A control cabinet hangs on the sloping brace of a machine column. A ledge under its floor carries the weight; this piece holds its roof so that it cannot tip forward.

Datum: the rear edge of the roof, at the cabinet's middle.
- Cabinet: 600 mm wide and high, 35 kg, roof of 1.5 mm sheet. Two 9 mm holes lie 35 mm in front of the rear edge, at 25 mm left and 45 mm right of the middle. Their M8 screws come up from inside.
- Brace: a square steel tube of 100. At roof height its near face is 44 mm behind the rear edge, and its middle 18 mm to the right.
- Pull: about 90 N forward, plus people leaning on the open door.
- On the roof, keep clear of a cable hook that begins 128 mm right of the middle.
- Indoors. Two a year.

The screws come from inside the cabinet, so the piece above the roof has to hold the threads. A flat plate of S355, 10 mm thick, gives M8 more than a diameter of thread and can be welded straight to the brace. It is laser-cut and tapped, with no bend.

The plate is 120 mm wide, so it covers the whole face of the 100 mm tube, and the weld runs across it. It reaches 43.8 mm back from the cabinet, which leaves 0.2 mm to the tube for fitting. In front it covers 60 mm of the roof, 25 mm past the screws.

The pull of 90 N is nothing for this section; thread and weld set the thickness. The two front corners are rounded by 10 mm, since they lie where hands reach.

The part in build123d (millimetres):

```python
"""Cabinet stay. The origin lies on the roof's rear edge, 10 right of the cabinet's middle; x points right, y back to the brace, z up."""

import math
from build123d import *

FOOT_T = 20
POCKET_H = 100
POCKET_Y = 445
HEAD_Z = 2505
BRACE_W = 100
BRACE_FOOT, BRACE_TOP = Vector(430, POCKET_Y, FOOT_T + POCKET_H), Vector(275, 330, HEAD_Z)
CABINET_AT = (2170, -460, 1460)
CABINET_W = 600
LEDGE_T = 10
STAY_W = 120
STAY_SCREWS = [(-35, 35), (35, 35)]


def brace_plane(side):
    """A brace's own frame, from the middle of its foot; side -1 carries the cabinet."""
    foot, top = (Vector(p.X, side * p.Y, p.Z) for p in (BRACE_FOOT, BRACE_TOP))
    return Plane(foot, x_dir=Vector(0, 1, 0).cross(top - foot), z_dir=top - foot)


def on_brace(x, y, height):
    """Where the line through (x, y) of the cabinet's brace, in its section, passes a height."""
    plane = brace_plane(-1)
    start = plane.from_local_coords((x, y, 0))
    return start + plane.z_dir * ((height - start.Z) / plane.z_dir.Z)


LEDGE_Z, STAY_Z = CABINET_AT[2] - CABINET_W / 2 - LEDGE_T, CABINET_AT[2] + CABINET_W / 2
LEDGE_REACH, STAY_REACH = (math.floor(10 * (on_brace(0, -BRACE_W / 2, z).Y - CABINET_AT[1]) - 2) / 10 for z in (LEDGE_Z, STAY_Z))
UP = (Align.CENTER, Align.CENTER, Align.MIN)


def rounds(d, z0, z1, points=((0, 0),), plane=Plane.XY, mode=Mode.ADD):
    """Round bosses from z0 to z1 on a plane."""
    with Locations(*[plane.location * Pos(x, y, min(z0, z1)) for x, y in points]):
        Cylinder(d / 2, abs(z1 - z0), align=UP, mode=mode)


def holes(d, z0, z1, points=((0, 0),), plane=Plane.XY):
    rounds(d, z0, z1, points, plane, Mode.SUBTRACT)


width = STAY_W
reach = STAY_REACH
screws = STAY_SCREWS

with BuildPart() as plate:
    with BuildSketch() as outline:
        Rectangle(width, front := max(z for _, z in screws) + 25, align=(Align.CENTER, Align.MAX))
        Rectangle(width, reach, align=(Align.CENTER, Align.MIN))
        fillet([v for v in outline.vertices() if abs(v.Y + front) < 1], 10)
    extrude(amount=LEDGE_T)
    holes(8, 0, LEDGE_T, [(x, -z) for x, z in screws])

result = plate.part
```
